- Keeps the front wheel's water off a tricycle rider's shoes and the cranks behind it.
- Datum: the front axle; angles count from straight ahead, up over the top and back.
- Tyre: 500 mm in diameter, 47 mm wide.
- The fork's foot comes down to 279 mm from the axle, above and behind the wheel.
- Brake arms pass on both sides, 68 mm apart.
- Cover the tyre from the top to at least 10° below axle height at the rear.
- Held at two places: an M5 screw at 128.5°, and a wire stay's clip at 180° with two M5 screws 26 mm apart along the guard.
- Stones, spray and bare hands touch it.
- 10,000 a year.

Between a tyre of 250 mm radius and a fork foot at 279 mm there are 29 mm. I put the crown's outside at 270 mm, which leaves 19 mm over the tyre for mud, or 11 mm at the ends of the M5 x 10 screws, and 9 mm under the fork.

The guard is a channel 58 mm wide with 20 mm corners, running from 88° to 195°. It is pressed from 0.6 mm DC01, a soft steel that takes this double curve; the large corners keep the wall even. About 500 mm of a 90 mm strip weighs 0.2 kg, light enough for three screws.

Thin sheet would flutter and cut fingers at its edges, so both are turned back as open hems. They lie on the outside, away from the tyre, and bring the width to about 63 mm, still inside the 68 mm between the brake arms. Hems alone would still let the guard cut a hand: its two ends are bare 0.6 mm sheet, and the hems' free edges face outward, 2 mm off the wall. So every cut edge is deburred and rounded to a radius of about 0.2 mm before coating: the long edges before the hems are folded, while both their sides can be reached, and the ends and holes after pressing and drilling. The 5.5 mm holes are drilled after pressing, so forming cannot distort them. Powder coat resists the spray.

The part in FreeCAD (millimetres):

```python
"""Front mudguard. The front axle lies along y through the origin; the guard is turned so that its middle, at 141.5° in the brief's angles, is on z."""

import math

import FreeCAD as App
import Part
from FreeCAD import Vector

SIDES = (-1, 1)  # along the guard: toward its rear end, toward its front end
FRONT_GUARD = (270, 58, 20, 88, 195)
MUDGUARD_T = 0.6  # cut edges are drawn square; all are deburred and rounded to about 0.2 before coating
FOLD_R, FOLD_LEG = 1.5, 2.4  # the hems along their edges, folded in flats
CROWN_CLIP = 128.5
STAY_AT = 180
STAY_SCREW = 13

FRONT_GUARD_HOLES = [(CROWN_CLIP, 0), *((STAY_AT, s * STAY_SCREW) for s in SIDES)]

ORIGIN = Vector(0, 0, 0)
Y_AXIS = Vector(0, 1, 0)


def guard_middle(size):
    return (size[3] + size[4]) / 2


def guard_hole(size, angle, x):
    hole = Part.makeCylinder(5.5 / 2, 6, Vector(x, 0, size[0] - 4))
    return hole.rotated(ORIGIN, Y_AXIS, guard_middle(size) - angle)


def channel(radius, width, corner, thickness):
    """The section of a mudguard: its crown is at x = radius."""
    x, y = radius - corner, width / 2 - corner  # centre of the corner arcs
    inner = corner - thickness
    a, b = corner * math.sqrt(0.5), inner * math.sqrt(0.5)
    p1 = Vector(x, -y - corner, 0)
    p2 = Vector(x + corner, -y, 0)
    p3 = Vector(x + corner, y, 0)
    p4 = Vector(x, y + corner, 0)
    p5 = Vector(x, y + inner, 0)
    p6 = Vector(x + inner, y, 0)
    p7 = Vector(x + inner, -y, 0)
    p8 = Vector(x, -y - inner, 0)
    curves = [
        Part.Arc(p1, Vector(x + a, -y - a, 0), p2),
        Part.LineSegment(p2, p3),
        Part.Arc(p3, Vector(x + a, y + a, 0), p4),
        Part.LineSegment(p4, p5),
        Part.Arc(p5, Vector(x + b, y + b, 0), p6),
        Part.LineSegment(p6, p7),
        Part.Arc(p7, Vector(x + b, -y - b, 0), p8),
        Part.LineSegment(p8, p1),
    ]
    return Part.Face(Part.Wire([c.toShape() for c in curves]))


def fold(x, y):
    """The section of a hem: half a hexagon, with a leg on its outer side."""
    r, inner = FOLD_R, FOLD_R - MUDGUARD_T
    k = 1 / math.sqrt(3)  # half a side of a hexagon, per unit of its flat radius
    points = [
        (0, -r),
        (0, -inner),
        (-k * inner, -inner),
        (-2 * k * inner, 0),
        (-k * inner, inner),
        (FOLD_LEG, inner),
        (FOLD_LEG, r),
        (-k * r, r),
        (-2 * k * r, 0),
        (-k * r, -r),
    ]
    points.append(points[0])
    return Part.Face(Part.makePolygon([Vector(x + px, y + py, 0) for px, py in points]))


size = FRONT_GUARD
holes = FRONT_GUARD_HOLES

radius, width, corner, start, end = size
arc = end - start

hem = fold(radius - corner, width / 2 - MUDGUARD_T + FOLD_R).revolve(ORIGIN, Y_AXIS, arc)
part = (
    channel(radius, width, corner, MUDGUARD_T)
    .revolve(ORIGIN, Y_AXIS, arc)
    .fuse(hem)
    .fuse(hem.mirror(ORIGIN, Y_AXIS))
    .removeSplitter()
    .rotated(ORIGIN, Y_AXIS, -90 - arc / 2)
)
for hole in holes:
    part = part.cut(guard_hole(size, *hole))

result = part
Part.show(result)
```
